The rotating output of a robot reducer carries the driven link on one side and the flexible gear cup on the other. Measure from the link's face, z = 0.

- Link: 26 mm spigot up to 9 long, with an O-ring that shuts the bore against the grease; eight M10 on a 55 circle from 0°.
- Lip seal: 78 x 88 x 5, from z = 5.5 to 10.5, pushed on from the link side.
- Bearing: forty crossed rollers, 5 mm, on an 80 circle at z = 16.5. They run directly on this part. The outer ring's bore is 80.5.
- Cup: seated at z = 22.5, bore 26 H5, boss 3.2 thick under a 3 mm clamp ring. Eight M8 on 40 from 22.5° enter 9.8 mm. Two 4 mm dowels on 36 at 0° and 180° enter 7 mm.

It transmits 382 N m at worst and takes 313 N m of tilting. Make 3,000 a year.

The rollers run on the flange itself, so it is forged in 100Cr6. It is turned, drilled and tapped soft. Raceway and seal track are then induction hardened and ground, with the threads left tough.

The raceway is a 90° vee with a small relief at its bottom for the grinding wheel. The 79.5 mm lands beside it give each roller 4 mm of bearing length. Under 313 N m the worst roller carries about 1.1 kN.

The seal track is 78 mm, and a 25° cone from 73.5 leads the lip on without cutting it.

M10 and M8 holes overlap in depth. At the stated angles their centres are 11.8 mm apart, which leaves 2.8 mm between threads; in line they would be 7.5 apart and break into each other.

A 25.99 spigot, 6 long, centres cup and clamp ring. The link's bore is 26 and 10 deep, and a 14 mm hole runs on through.

The part in OpenSCAD (millimetres):

```openscad
// Output flange.

$fn = 96;

AT_ROLLERS = 16.5;  // roller plane and split of the outer ring
AT_HOUSING = 22.5;  // the cup's boss stands here too
EDGE = 0.5;  // chamfer of outer edges and lead-ins
BREAK = 0.3;  // chamfer of small edges
SLIP = 0.01;  // the ground spigot is this much under the cup's bore; its tolerance is 0 to +0.01
CUP_PCD = 40;
CUP_BOLTS = 8;
CUP_ANGLE = 22.5;
CUP_BOLT_D = 8;
CUP_THREAD_L = 12;
CUP_DRILL_L = 14;
OUTPUT_D = 78;  // the seal's track
TRACK_L = 11;
LAND_D = 79.5;  // beside the raceway, which so carries 4 mm of each roller
OUTPUT_PCD = 55;
OUTPUT_HOLES = 8;
OUTPUT_THREAD = 10;
OUTPUT_THREAD_L = 15;
OUTPUT_DRILL_L = 17.5;
CENTRING_D = 26;  // H7, centres the driven link
CENTRING_L = 10;
THROUGH_D = 14;  // the driven link's spigot and O-ring shut it against the grease
SPIGOT_D = 26;  // centres cup and clamp ring
SPIGOT_L = 6;
SEAL_NOSE_D = 73.5;  // DIN 3760 lead-in, which starts well inside the free lip
SEAL_LEAD_ANGLE = 25;
ROLLER_PCD = 80;
ROLLER_D = 5;
PRELOAD = 0.003;  // the raceways stand this much closer than the rollers are thick; rollers come graded in steps of 0.001 to keep it
RELIEF_W = 0.8;  // grinding relief at the bottom of the vee
RELIEF_DEPTH = 0.3;
VEE = (ROLLER_D - PRELOAD) / sqrt(2);  // from the rollers' circle to the bottom of each vee
SEAL_LEAD = (OUTPUT_D - SEAL_NOSE_D) / 2 / tan(SEAL_LEAD_ANGLE);
DOWEL_DEPTH = 8.5;
DOWEL_TIGHT = 3.98;  // reamed P7 in the piece that keeps it
CUP_DOWEL_PCD = 36;
DRILL_POINT = 140;
PITCH = [[2.5, 0.45], [4, 0.7], [5, 0.8], [6, 1], [8, 1.25], [10, 1.5]];  // ISO metric coarse
eps = 0.01;  // cutters overlap the faces they open


module circle_of(pcd, count, start = 0) {
    for (k = [0 : count - 1])
        rotate(start + 360 * k / count)
            translate([pcd / 2, 0, 0])
                children();
}

// What a drill, and a tap after it, take out below z = 0.
module blind_hole(d, depth, thread = 0, thread_depth = 0) {
    point = d / 2 / tan(DRILL_POINT / 2);
    mouth = thread > 0
        ? [[thread / 2, eps], [thread / 2, -thread_depth], [d / 2, -thread_depth]]
        : [[d / 2 + BREAK, eps], [d / 2 + BREAK, 0], [d / 2, -BREAK]];
    rotate_extrude()
        polygon(concat([[0, eps]], mouth, [[d / 2, -depth], [0, -depth - point]]));
}

module tapped_hole(thread, thread_depth, depth) {
    blind_hole(thread - lookup(thread, PITCH), depth, thread, thread_depth);
}


INNER_VEE = ROLLER_PCD / 2 - VEE;
INNER_FLANK_L = LAND_D / 2 - INNER_VEE;
SPIGOT_R = (SPIGOT_D - SLIP) / 2;
SPIGOT_END = AT_HOUSING + SPIGOT_L;

// Half section: radius, z
OUTPUT_SECTION = [
    // centring bore's lead-in and the seal's track
    [CENTRING_D / 2, EDGE],
    [CENTRING_D / 2 + EDGE, 0],
    [SEAL_NOSE_D / 2, 0],
    [OUTPUT_D / 2, SEAL_LEAD],
    [OUTPUT_D / 2, TRACK_L],
    [LAND_D / 2, TRACK_L + (LAND_D - OUTPUT_D) / 2],
    // raceway
    [LAND_D / 2, AT_ROLLERS - INNER_FLANK_L],
    [INNER_VEE + RELIEF_W / 2, AT_ROLLERS - RELIEF_W / 2],
    [INNER_VEE - RELIEF_DEPTH, AT_ROLLERS - RELIEF_W / 2],
    [INNER_VEE - RELIEF_DEPTH, AT_ROLLERS + RELIEF_W / 2],
    [INNER_VEE + RELIEF_W / 2, AT_ROLLERS + RELIEF_W / 2],
    [LAND_D / 2, AT_ROLLERS + INNER_FLANK_L],
    // cup's seat and spigot
    [LAND_D / 2, AT_HOUSING - EDGE],
    [LAND_D / 2 - EDGE, AT_HOUSING],
    [SPIGOT_R, AT_HOUSING],
    [SPIGOT_R, SPIGOT_END - EDGE],
    [SPIGOT_R - EDGE, SPIGOT_END],
    // bore
    [THROUGH_D / 2, SPIGOT_END],
    [THROUGH_D / 2, CENTRING_L],
    [CENTRING_D / 2, CENTRING_L],
];

difference() {
    rotate_extrude($fn = 192)
        polygon(OUTPUT_SECTION);

    circle_of(OUTPUT_PCD, OUTPUT_HOLES)
        rotate([180, 0, 0])
            tapped_hole(OUTPUT_THREAD, OUTPUT_THREAD_L, OUTPUT_DRILL_L);

    translate([0, 0, AT_HOUSING]) {
        circle_of(CUP_PCD, CUP_BOLTS, CUP_ANGLE)
            tapped_hole(CUP_BOLT_D, CUP_THREAD_L, CUP_DRILL_L);
        circle_of(CUP_DOWEL_PCD, 2)
            blind_hole(DOWEL_TIGHT, DOWEL_DEPTH);
    }
}
```
